- Joins a hydraulic cylinder to the arm that presses a feed track on a tree stem.
- Datum: outer face of the fork plate on the free side.
- The fork has two 12 mm plates, 107 mm over their outer faces, with 35 mm reamed holes.
- Between them swings the cylinder's eye, 81 mm wide with a 35 mm bore.
- A frame plate stands 55 mm beyond the fork's other face, so nothing long can be offered along the axis there.
- Load: 65 kN when gripping, up to 96 kN if the arms open against an obstacle at full pressure.
- The arm turns up to 72° at each grip. The pin must not turn in the fork.
- Mud, water, frost.
- 120 a year.

At 96 kN the wide eye bends the pin more than it shears it: 48 kN × 27 mm = 1.3 kN m, or about 310 MPa in a 35 mm shank. That calls for 42CrMo4. The pin is turned, induction hardened along the shank against wear from the eye, ground to 34.94 mm and zinc plated.

A 46 mm head, 8 mm high, stops it on the free side. The other end has an M24 × 2 thread, 35 mm long, for a washer and a locknut. The shank ends 0.5 mm inside the fork, so the nut bears on the plate and draws the fork tight on the head; friction then keeps the pin from turning.

The frame plate leaves no room to bring the nut in along the axis. It is held in place from the side, and the pin is screwed into it by two flats, 41 mm apart, on the head.

The part in CadQuery (millimetres):

```python
"""Clamp pin."""

import cadquery as cq

PIN, PIN_PLAY, PIN_NIP = 35, 0.06, 0.5
PIN_ENDS = (46, 8, 24, 35)  # head, its height, thread, thread length
PIN_FLATS = 41
CLAMP_SPAN = 107


def pin_blank(diameter, grip, nip=PIN_NIP):
    """A pin with a head on z = 0 and a thread for a locknut; its shank is short of the grip by the nip, so that the nut draws the fork tight."""
    head, high, thread, length = PIN_ENDS
    r, shoulder, tip = (diameter - PIN_PLAY) / 2, nip - grip, -grip - length
    return (
        cq.Workplane("XZ")
        .polyline([
            (0, high), (head / 2 - 1, high), (head / 2, high - 1), (head / 2, 0),
            (r, 0), (r, shoulder + 1), (r - 1, shoulder),
            (thread / 2, shoulder), (thread / 2, tip + 1.5), (thread / 2 - 1.5, tip), (0, tip),
        ])
        .close()
        .revolve(360, (0, 0), (0, 1))
    )


def flatted(blank, flats, low, high):
    """Two flats, for a spanner or a keeper, between these heights."""
    sides = (
        cq.Workplane("XY", origin=(0, 0, low))
        .pushPoints([(side * 0.75 * flats, 0) for side in (-1, 1)])
        .rect(flats / 2, 2 * flats)
        .extrude(high - low)
    )
    return blank.cut(sides)


result = flatted(pin_blank(PIN, CLAMP_SPAN), PIN_FLATS, 0, PIN_ENDS[1])
```
